Two flat covers on our robot must keep out dust and hose water, to IP65. Each is a stiff plate, 200 x 140 mm with corners of radius 12, held by four M5 screws at ±89 and ±59 mm from its centre.

One closes a cast box whose opening is about 190 x 130 mm with corners of radius 41, so its rim is only some 5 mm wide along the sides. The other closes an opening of about 173 x 113 mm in a cast pad. Design one seal for both places. It meets oily hands and 5 to 45 °C, and must come off and go back when a cable is changed. That makes 1,000 a year.

The narrow cast rim decides the shape. A cord in a groove has no room on 5 mm, so the seal is a flat frame cut from 2 mm NBR sheet, which stands oil.

Outside it follows the cover. The window is 188 x 128, so the straight sides are 6 wide: they cover the whole rim and reach about 1 mm past it. The window's corners have a radius of 40, close to the box's own. That leaves nearly 7 mm of rubber between each screw hole and the window, so water that creeps down a screw stays outside.

The screws squeeze it to about 1.7, or 15 %. Holes of 5.5 let M5 pass, and the screws hold the frame in place during fitting. A steel-rule die cuts outline, window and holes in one stroke.

CAD program (build123d, mm):

```python
"""Gasket."""

import math
from collections import namedtuple
from build123d import *

LEAD = 0.8
PITCH = {3: 0.5, 4: 0.7, 5: 0.8, 6: 1, 8: 1.25, 10: 1.5, 12: 1.75, 16: 2, 20: 2.5, 24: 3}
CLEAR = {3: 3.4, 4: 4.5, 5: 5.5, 6: 6.6, 8: 9, 10: 11, 12: 13.5, 16: 17.5, 24: 26}
BOX = (200, 140, 60)
LID, GASKET_WINDOW = (*BOX[:2], 12), (188, 128, 40)
GASKET_T = 2
LID_SCREWS = [(x, y) for x in (89, -89) for y in (59, -59)]
UP = (Align.CENTER, Align.CENTER, Align.MIN)
Seat = namedtuple("Seat", "name d floor top cored spots fit broken", defaults=(0, ((0, 0),), False, False))  # a round face or bore; a fit or a broken mouth has a lead-in
Pad = namedtuple("Pad", "name size floor top spots", defaults=(((0, 0),),))  # an open flat face
Pocket = namedtuple("Pocket", "name size floor top at")  # a shallow recess with a lead-in; size: length, width, corner radius


def lathed(profile):
    """The solid that a closed (radius, z) outline sweeps about z."""
    with BuildPart() as part:
        with BuildSketch(Plane.XZ):
            with BuildLine():
                Polyline(*profile, close=True)
            make_face()
        revolve(axis=Axis.Z)
    return part.part


def revolved(profile, spots=((0, 0),), plane=Plane.XY, mode=Mode.ADD):
    shape = lathed(profile)
    add([plane.location * Pos(x, y) * shape for x, y in spots], mode=mode)


def rounded_rectangle(length, width, radius):
    with BuildSketch() as sketch:
        RectangleRounded(length, width, radius)
    return sketch.face()


def prism(face, z0, z1, plane=Plane.XY, mode=Mode.ADD):
    extrude(plane.location * Pos(0, 0, z0) * face, amount=z1 - z0, dir=plane.z_dir, mode=mode)


def pitch_of(holes):
    return holes.fine or PITCH[holes.d]


def drilled(holes):
    """Diameter and full depth of the drill that goes ahead of a tap or reamer."""
    if holes.kind == "tap":
        return round(holes.d - pitch_of(holes) + 0.01, 1), holes.depth + 3 * pitch_of(holes)
    return (holes.d - 0.15, holes.depth + 1) if holes.kind == "ream" else (holes.d, holes.depth)


def machine(sides):
    """Cuts the faces, seats and holes of each side."""
    for _, plane, cuts in sides:
        for cut in cuts:
            if isinstance(cut, Pad):
                with Locations(*[plane.location * Pos(x, y, cut.floor) for x, y in cut.spots]):
                    Box(*cut.size, cut.top - cut.floor + 1, align=UP, mode=Mode.SUBTRACT)
                continue
            if isinstance(cut, Pocket):
                (long, wide, corner), levels = cut.size, ((cut.floor, 0), (cut.top - LEAD, 0), (cut.top, LEAD), (cut.top + 1, LEAD))
                loft([plane.location * Pos(*cut.at, z) * rounded_rectangle(long + 2 * g, wide + 2 * g, corner + g) for z, g in levels], ruled=True, mode=Mode.SUBTRACT)
                continue
            r = cut.d / 2
            if isinstance(cut, Seat):
                mouth = [(r, cut.top - LEAD), (r + LEAD, cut.top), (r + LEAD, cut.top + 1)] if cut.fit or cut.broken else [(r, cut.top + 1)]
                outline = [(0, cut.floor), (r, cut.floor), *mouth, (0, cut.top + 1)]
            else:
                d, depth = drilled(cut)
                full = cut.top - (cut.depth if cut.kind == "tap" else depth)
                step = [(d / 2, full), (r, full)] if cut.kind == "tap" else [(r, full)] * (cut.kind == "ream")
                point = d / 2 / math.tan(math.radians(cut.point / 2))
                outline = [(0, cut.top - depth - point), (d / 2, cut.top - depth), *step, (r, cut.top + 1), (0, cut.top + 1)]
            revolved(outline, cut.spots, plane, Mode.SUBTRACT)


def pierced(outline, *holes):
    """An outline less round holes, given as (diameter, spots)."""
    with BuildSketch() as sketch:
        add(outline)
        for d, spots in holes:
            with Locations(*spots):
                Circle(d / 2, mode=Mode.SUBTRACT)
    return sketch.face()


def lid_outline():
    return rounded_rectangle(*LID)


def gasket_outline():
    return pierced((lid_outline() - rounded_rectangle(*GASKET_WINDOW)).face(), (CLEAR[5], LID_SCREWS))


outline = gasket_outline()
thickness = GASKET_T
sides = ()

with BuildPart() as piece:
    prism(outline, 0, thickness)
    machine(sides)

result = piece.part
```
